Two round brass conductors of one battery pole pass through a steel sheet. An insulating bushing fills the sheet's holes from the front; this part completes the insulation at the back. Measure from the sheet's back face, midway between the conductors.

- Conductors: 13.8 mm in diameter, 35 mm apart.
- Holes in the sheet: 18.5 mm.
- The front bushing's round spigots, 17.7 mm in diameter, stand 2 mm out of the sheet. They may come 0.4 mm further as a gasket settles, and must then stop.
- Behind, a steel ring of 14 x 20 mm on each conductor presses forward with 0.7 kN. Rings and conductors are live.
- Live metal needs 3 mm along any surface to the sheet.
- A steel flange lies 19 mm above the conductors.
- Flame-retardant, for indoor use at 150 A. We need 400 a year.

Creepage and the spring force decide this piece. It is milled from flame-retardant nylon sheet in one set-up with the recesses upward; 400 a year would not pay for a mould.

It is 6 mm thick. Each 14 mm bore clears its conductor by 0.1 mm all round. On the front, a recess 18 mm wide and 2.4 mm deep takes the spigot, which has 0.4 mm left before it bottoms. From the bore to the steel, the surface runs 2 mm across the recess floor and 2.4 mm down its wall, so 4.4 mm.

The ring presses with 700 N / 160 mm² = 4.4 MPa. The 3.6 mm of nylon left under it is sheared at about 3.4 MPa.

Outside, two discs of 16 mm radius are joined by a waist. They reach 6 mm beyond the rings and stay 3 mm below the flange. As one piece, the pair cannot turn.

The model, in build123d:

```python
"""Terminal backer. Inner half of the bushing, over the spigots"""

from math import sqrt
from build123d import *

UP = (Align.CENTER, Align.CENTER, Align.MIN)
SIDES = (-1, 1)
TERMINAL_PITCH = 35
WAIST_R = 2.5
SPIGOT_HOLE = 18
INSULATOR_BORE = 14
BACKER_R, BACKER_T, BACKER_RECESS = 16, 6, 2.4  # the spigots bottom in it when the gasket has given a quarter


def twin_outline(radius):
    """Two circles on the studs of one pole, with a round waist where they meet."""
    half = TERMINAL_PITCH / 2
    with BuildSketch() as twin:
        if radius + WAIST_R < half:
            with GridLocations(TERMINAL_PITCH, 0, 2, 1):
                Circle(radius)
        else:
            waist = sqrt((radius + WAIST_R) ** 2 - half ** 2)
            x, y = half * WAIST_R / (radius + WAIST_R), waist * radius / (radius + WAIST_R)
            with BuildLine():
                for s in SIDES:
                    ThreePointArc((s * x, y), (s * (half + radius), 0), (s * x, -y))
                    ThreePointArc((-x, s * y), (0, s * (waist - WAIST_R)), (x, s * y))
            make_face()
    return twin.sketch


outline = twin_outline(BACKER_R)
with BuildPart() as backer:
    extrude(outline, amount=BACKER_T)
    with GridLocations(TERMINAL_PITCH, 0, 2, 1):
        Hole(INSULATOR_BORE / 2)
        Cylinder(SPIGOT_HOLE / 2, BACKER_RECESS, align=UP, mode=Mode.SUBTRACT)

result = backer.part
```
